Insulating floor between a motor breaker's live poles and its lock. Sizes in mm from the middle pole's centre (x across, y along), heights from its seat.
- Base: partitions 1.2 thick at x ±6.75, rising 2.7 beyond y ±28; ears 39.4 apart at y ±15, windows topped at height 7.
- Press down six terminal straps, tops at -6.6, y ±30.
- Through each pole pass a carrier leg 6.4 x 2 at centre, a 2.6 rod at y 6 and a bimetal 2 wide at y -23, with room to move 3.9 toward -x and 0.6 toward +x.
- Under each pole, at y 6: centre a bobbin 6.7 across, top at 0; clear a yoke 9.2 long in y, reaching 5.85 toward +x from the pole's centre, top at -1.6.
- Carry slides at height 2.9, pegged at (-2,-17.9), (10.5,-17.9), (-13.5,-27.8), (10.5,-27.8); trip bar 3 thick, axis y -6, height 4.3, its stop at (9.5,-12.5), height 3.3; lock tabs 0.8 thick, x ±5.6, y -12.8 to -9 and 11 to 18; dial, bore 2.7, at (-13.5,-12), above 6.1; springs at (14.5,12.5), height 14, (-16,-2.3), height 9.9, and round the three rods, height 1.5.
- 500,000 yearly.

The slides, trip bar, lock and dial are located from this floor, while live metal lies below and the bimetals' live heads come up through it. An injection moulding in flame-retardant PA6 with 30% glass gives both the insulation and all the seats in one piece.

The plate is 1.5 mm thick. Around each pole a rim hangs 4.5 mm down beside the partitions, so below the floor a spark between poles has to go down, round and up again. Beside each yoke a notch 9.8 mm long leaves only 1.4 mm of the rim on one side; the next pole's rim is whole there. Above the floor no wall of this part stands between the bimetals' heads. The live discs welded to them, 3 mm across, are 10.5 mm apart when centred and cold, and less when a strip bends toward a cold neighbour. The slides' arms and the housing's ribs stand partly between them but leave a gap, so distance must still insulate them there. Slots 1.5 mm wide take the taller ends of the partitions.

The end walls reach lower, and their notches end 0.04 mm below the tops of the terminal straps, which presses the straps onto their seats. Four upright hooks catch in the ears. Their top faces slope, so they take up play under the windows.

Lock sockets are 0.76 mm wide for tabs of 0.8 mm: a press fit that locates the lock. The housing holds it down against the main springs. A 2.6 mm spigot carries the dial. Its boss and the tall spring post are cored from below with 3.2 mm holes, to avoid thick sections.

The model, in CadQuery:

```python
"""Deck. Heights z count from the breaker's back, so the deck's seat is at z = 38."""

from math import radians, tan
import cadquery as cq

half_w = 22.25
half_l = 44.5
pitch = 13.5
poles, barriers, sides = (-pitch, 0, pitch), (-pitch / 2, pitch / 2), (-1, 1)
draft = 0.55
crush = 0.04  # crush ribs give 0.15; they and the strap notches are drawn this far into what they press
corner_r = 0.5
floor_z = 6.2
deck_y, deck_z, rim_h, partition_t, partition_lap = 31, (38, 39.5), 4.5, 1.8, (28, 40.7)


def wall_x(z):
    """Half the width of a pole's chamber at height z."""
    return (pitch - partition_t) / 2 + (z - floor_z) * tan(radians(draft))


lip_x = 20.85
barb_w = 5
ears_y = (-15, 15)
ear_w = 8
ear_window = (43.5, 45)
hook_x = 19.5
strap_z = 30.2
strap_t = 1.2
tab_w = 8
leg = (6.4, 2)
coil_y = 6
coil_z = (22.35, 35.1)
yoke_t = 1
yoke_w = 9.2
striker_d = 2.6
bimetal_y = -21.5
head_y = (-24, -22)
slide_z, slide_travel, follower_y, driver_y = (40.9, 42.1), (-0.6, 3.9), (-15.7, -20.1), (-25.3, -30.2)
follower_guides = [(x, sum(follower_y) / 2) for x in (-2, 10.5)]
driver_guides = [(x, sum(driver_y) / 2) for x in (-13.5, 10.5)]
dial_at = (-13.5, -12)
spigot = (2.6, 54)
hub_z = (44.1, 56)
hub_parting = 47.9
hub_spring_x = -16
hub_spring_y = (-8.3, -2.3)
trip_at = (-6, 42.3)
trip_d = 3
lock_x = 5.2
lock_t = 0.8
lock_z = 41.8
lock_tabs = ((-12.8, -9), (11, 18))
main_x = 9.5
trip_stop_at = (main_x, -12.5)
key_spring_at = (14.5, 12.5)
key_spring_z = 52
each_pole = [(x, 0) for x in poles]
yoke_fork = 6.9

under, top = deck_z
deck_t = top - under
trip_seat = trip_at[1] - trip_d / 2
trip_forks = [(s * 17.3, trip_at[0]) for s in sides]
coils = [(x, coil_y) for x in poles]
wall_y, over_yoke = deck_y - 1.3, coil_z[1] + 0.3 + yoke_t + 0.2
hook = [
    (-1.3, top),
    (0, top),
    *((x, ear_window[1] + z) for x, z in ((0.05, -1.3), (0.65, -0.5), (0.65, -0.15), (-0.2, 0.1), (-1.2, 0.1))),
]


def level(z):
    """A horizontal workplane at height z."""
    return cq.Workplane("XY", origin=(0, 0, z))


deck = level(under).rect(2 * lip_x - 0.1, 2 * deck_y).extrude(deck_t)
deck = deck.cut(
    level(under)
    .pushPoints([(x, s * deck_y) for x in barriers for s in sides])
    .rect(pitch - 12, 2 * (deck_y - partition_lap[0]) + 0.3)
    .extrude(deck_t)
)

# Rims overlap the partitions, and centre the deck on them by crush ribs; end walls press the terminal straps down
rim_z = strap_z + 0.1
chamber = cq.Sketch().rect(10.1, 2 * wall_y).vertices().fillet(corner_r)
deck = (
    deck.union(level(under).pushPoints(each_pole).rect(12, 2 * deck_y).extrude(rim_z - under, taper=draft))
    .cut(level(rim_z).pushPoints(each_pole).placeSketch(chamber).extrude(under - rim_z, taper=draft))
    .cut(level(strap_z).rect(2 * half_w, 2 * wall_y - 2).extrude(under - rim_h - strap_z, taper=draft))
    .cut(
        level(strap_z)
        .pushPoints([(x + 5.5, coil_y) for x in poles])
        .rect(2, yoke_w + 0.6)
        .extrude(over_yoke - strap_z)
    )
    .cut(level(strap_z).pushPoints(each_pole).rect(tab_w + 0.4, 2 * half_l).extrude(strap_t - crush))
)
rib_x = wall_x(under - 1.5) + crush - 0.5
deck = deck.union(
    level(under)
    .pushPoints([(s * rib_x, y) for s in sides for y in (bimetal_y, -bimetal_y)])
    .circle(0.5)
    .extrude(-1.5)
)

for s in sides:  # hooks for the base's ears, with a lead-in below and a sloping catch above
    for y in ears_y:
        deck = deck.cut(
            level(under)
            .center(s * (hook_x + half_w) / 2, y)
            .rect(half_w - hook_x, ear_w + 0.4)
            .extrude(deck_t)
        )
        deck = deck.union(
            cq.Workplane("XZ", origin=(0, y, 0))
            .polyline([(s * (hook_x + x), z) for x, z in hook])
            .close()
            .extrude(barb_w / 2, both=True)
        )

deck = (
    deck.union(level(under).pushPoints(coils).circle(9 / 2).extrude(over_yoke - under))
    .cut(level(under).pushPoints(coils).circle(yoke_fork / 2).extrude(over_yoke - under))
    .cut(level(under).pushPoints(coils).circle((striker_d + 0.3) / 2).extrude(deck_t))
    .cut(level(under).pushPoints(each_pole).rect(leg[0] + 0.3, leg[1] + 0.3).extrude(deck_t))
    .cut(
        level(under)
        .pushPoints([(x - sum(slide_travel) / 2, sum(head_y) / 2) for x in poles])
        .rect(slide_travel[1] - slide_travel[0] + 1, head_y[1] - head_y[0] + 0.6)
        .extrude(deck_t)
    )
)

# Seats for slides, trip bar, lock, dial and springs
guides = follower_guides + driver_guides
deck = (
    deck.union(level(top).pushPoints(guides).circle(2).extrude(slide_z[0] - top))
    .union(level(slide_z[0]).pushPoints(guides).circle(1).extrude(slide_z[1] - slide_z[0]))
    .union(level(top).pushPoints([(s * 3.5, trip_at[0]) for s in sides]).rect(2, 2.4).extrude(trip_seat - top))
    .union(level(top).pushPoints(trip_forks).rect(1.4, trip_d + 2.5).extrude(trip_at[1] + 0.6 - top, taper=draft))
    .cut(level(trip_seat).pushPoints(trip_forks).rect(2, trip_d + 0.1).extrude(trip_at[1] + 1 - trip_seat))
    .union(level(top).center(*trip_stop_at).rect(2.4, 2.4).extrude(trip_at[1] - 1 - top))
)

for y in lock_tabs:
    sockets = [(s * (lock_x + lock_t / 2), sum(y) / 2) for s in sides]
    deck = deck.union(level(top).pushPoints(sockets).rect(2.8, y[1] - y[0] + 2.2).extrude(lock_z - top))
    deck = deck.cut(
        level(top - 0.4).pushPoints(sockets).rect(lock_t - 0.04, y[1] - y[0]).extrude(lock_z - top + 0.4)
    )

deck = (
    deck.union(level(top).center(*dial_at).circle(6.4 / 2).extrude(hub_z[0] - top, taper=draft))
    .union(level(hub_z[0]).center(*dial_at).circle(spigot[0] / 2).extrude(spigot[1] - hub_z[0], taper=draft))
    .union(level(spigot[1]).center(*dial_at).circle((spigot[0] - 0.25) / 2).extrude(1, taper=25))
    .cut(level(under).center(*dial_at).circle(3.2 / 2).extrude(hub_z[0] - 1.6 - under, taper=draft))
)

deck = deck.union(
    level(top)
    .center(hub_spring_x, hub_spring_y[1] - 0.125)
    .rect(4.4, 2.35)
    .extrude(hub_parting + 1.3 - top, taper=draft)
).cut(
    level(hub_parting - 1.3)
    .center(hub_spring_x, hub_spring_y[1] - 1)
    .rect(2.6, 2)
    .extrude(2.6)
)

deck = (
    deck.union(level(top).center(*key_spring_at).circle(5.6 / 2).extrude(key_spring_z - top, taper=draft))
    .union(level(key_spring_z).center(*key_spring_at).circle(2.9 / 2).extrude(2.5))
    .cut(level(under).center(*key_spring_at).circle(3.2 / 2).extrude(key_spring_z - 1.3 - under, taper=draft))
)

result = deck
```
